When a crawler is stuck, its tether pulls it out through an anchor that closes round the cable. The cap is one half of that anchor.

z runs along the tether away from the crawler; the halves meet at x = 0.

- Tether: 8 mm across. Its aramid is cast in a resin cone, 14 mm across at z 0 and 8.1 at z 25.
- Pull: 2,450 N towards +z.
- A 3 mm wire rope to the crawler passes at x 10.2, y 0. Its swaged stop, 6.5 mm across and 10 long, bears at z 42. In a bend this rope takes the whole pull.
- Other half: M3 threads at y ±10, z 8, 21 and 34.
- The tether must leave without a sharp bend.
- It is dragged along pipes, so it should not snag.
- 200 a year.

The resin cone wedges the halves apart, and the rope pulls back on its stop. The body is round, 30 mm across and 66 long, so the cap is turned as a 6061 ring and milled to its seam.

The cone's half angle is 6.7°. Without any friction, 2,450 N would part the halves with 2,450 / (π × 0.118) = 6.6 kN, up to 2.3 kN on each M3 screw at the wide end. That is about their yield, so friction must help.

The rope runs in a 3.5 mm hole. Its stop sits in a 7 mm counterbore, where the full pull presses the step with about 104 MPa, well under the metal's yield.

Behind the cone the bore is 8.1 mm, and over its last 12 mm it opens in a 46 mm radius, so the tether bends gently. The screw heads sit in slots that open sideways, on 4 mm of metal. The end tapers to 16 mm to ride over pipe joints. On a body 28 mm across and 56 long, with its taper from z 42, the rope's stop would stand up to 3.7 mm proud of the taper and might catch, and the screw heads' outer edges would stand about 0.4 mm proud of the round. So the body is 30 mm across, and its taper starts at z 52, where the stop ends: the stop lies 1.55 mm below the surface and the heads 0.6 mm. The other half holds a stop too, so its designer is asked for the same 30 mm across, 66 mm length and taper from z 52.

CAD program (FreeCAD, mm):

```python
"""Anchor cap."""

import math
import FreeCAD as App
import Part
from FreeCAD import Vector

ANCHOR_R, ANCHOR_NOSE, ANCHOR_LENGTH, ANCHOR_SEAT, ANCHOR_SCREWS = 15, 52, 66, 4, [(y, z) for y in (-10, 10) for z in (8, 21, 34)]
ANCHOR_BORE, ANCHOR_CONE = 8.1, 25
ROPE_HOLE, ROPE_STEP = Vector(10.2, 0, 0), 42  # a stop is 10 long, so it ends where the taper starts
CLEARANCE = {1.6: 1.8, 2: 2.4, 2.5: 2.9, 3: 3.4, 4: 4.5, 5: 5.5, 6: 6.6}
X, Z = Vector(1, 0, 0), Vector(0, 0, 1)


def anchor_half():
    # The halves close on a cone of resin that is cast on the tether's aramid, and the tether leaves by a bell mouth of 46 radius
    r, bore, end = ANCHOR_R, ANCHOR_BORE / 2, ANCHOR_LENGTH
    corners = [(bore, end - 12), (bore, ANCHOR_CONE), (7, 0), (r - 1, 0), (r, 1), (r, ANCHOR_NOSE), (8, end), (bore + 1.6, end)]
    points = [Vector(0, -u, z) for u, z in corners]
    mouth = Part.Arc(points[-1], Vector(0, -(bore + 0.4), end - 6), points[0]).toShape()
    profile = Part.Face(Part.Wire(Part.makePolygon(points).Edges + [mouth]))
    half = profile.revolve(Vector(0, 0, 0), Z, 180)

    # a rope on each side, so that they pull along the tether
    corners = [(0, 0), (2.25, 0), (1.75, 0.5), (1.75, ROPE_STEP), (3.5, ROPE_STEP), (3.5, end), (0, end), (0, 0)]
    profile = Part.Face(Part.makePolygon([Vector(u, 0, z) for u, z in corners]))
    rope = profile.revolve(Vector(0, 0, 0), Z, 360)
    return half.cut(rope.translated(ROPE_HOLE))


def screw_slot(y, z, r=3.2):
    """A slot for a screw head, round at the screw and open to the outside."""
    outside = y + math.copysign(12, y)
    low, high = Vector(ANCHOR_SEAT, y, z - r), Vector(ANCHOR_SEAT, y, z + r)
    sides = Part.makePolygon([low, Vector(ANCHOR_SEAT, outside, z - r), Vector(ANCHOR_SEAT, outside, z + r), high])
    end = Part.Arc(high, Vector(ANCHOR_SEAT, y - math.copysign(r, y), z), low).toShape()
    return Part.Face(Part.Wire(sides.Edges + [end])).extrude(X * (ANCHOR_R - ANCHOR_SEAT))


part = anchor_half()
for y, z in ANCHOR_SCREWS:
    part = part.cut(screw_slot(y, z))
    part = part.cut(Part.makeCylinder(CLEARANCE[3] / 2, ANCHOR_SEAT, Vector(0, y, z), X))

result = part.removeSplitter()
Part.show(result)
```
